A blue lamp inside a sealed housing must be visible from outside, under 3 m of water. This part carries the light out and closes the hole.

Take the inner face of the housing wall as zero, outward positive. The wall is 3 mm thick with a hole of 7.1 x 3.1 mm, corners 1 mm. A loose cover panel lies on it from 3 to 5.5 mm, with a hole of 7.3 x 3.3 mm in the floor of a recess 0.7 mm deep. The lamp sits on a board 8 mm behind the wall.

Water stands behind the panel too, so the seal has to be made at the housing wall. The part is fitted from inside, once, and never removed. We build 60,000 a year.

The part has to be clear, tough and watertight, so it is one moulding in polycarbonate, bonded in from inside.

A pillar of 7 x 3 mm fills the hole with 0.05 mm on each side. It rises 4.8 mm, through the wall and the panel, and ends level with the floor of the panel's recess, where it is protected from scratches.

Behind the wall a flange of 13 x 6.8 mm, 1.5 mm thick, gives about 64 mm² for the adhesive, at least 1.8 mm wide all round. At 3 m the water pushes the pillar inward with 0.029 MPa x 22 mm² = 0.6 N, so the bond carries only 0.01 MPa. The back of the flange stays 6.5 mm from the board, which leaves room for the lamp.

The pillar tapers by 0.6 degrees and the mould parts at the flange, so no parting line crosses the visible end.

The model, in FreeCAD:

```python
"""Status window."""

import math
import FreeCAD as App
import Part
from FreeCAD import Vector

WALL = 3
THIN = 2.5  # thickness of the cover panel
DRAFT = 0.6
LAMP = (7, 3)


def outline(w, h, r, z=0):
    """Closed wire of a centred w x h rectangle with corner radius r, at height z."""
    x, y = w / 2 - r, h / 2 - r
    centres = [(x, y), (-x, y), (-x, -y), (x, -y)]
    arcs = [Part.makeCircle(r, Vector(cx, cy, z), Vector(0, 0, 1), 90 * k, 90 * k + 90)
            for k, (cx, cy) in enumerate(centres)]
    edges = []
    for arc, after in zip(arcs, arcs[1:] + arcs[:1]):
        edges += [arc, Part.makeLine(arc.Vertexes[-1].Point, after.Vertexes[0].Point)]
    return Part.Wire(edges)


def prism(w, h, r, height, draft=DRAFT):
    """The outline raised from z = 0, narrowing by draft."""
    inset = height * math.tan(math.radians(draft))
    top = outline(w - 2 * inset, h - 2 * inset, r - inset, height)
    return Part.makeLoft([outline(w, h, r), top], True, True)


size = LAMP

flange = Part.Face(outline(size[0] + 6, size[1] + 3.8, 2)).extrude(Vector(0, 0, -1.5))
window = flange.fuse(prism(*size, 1, WALL + THIN - 0.7)).removeSplitter()

result = window
Part.show(result)
```
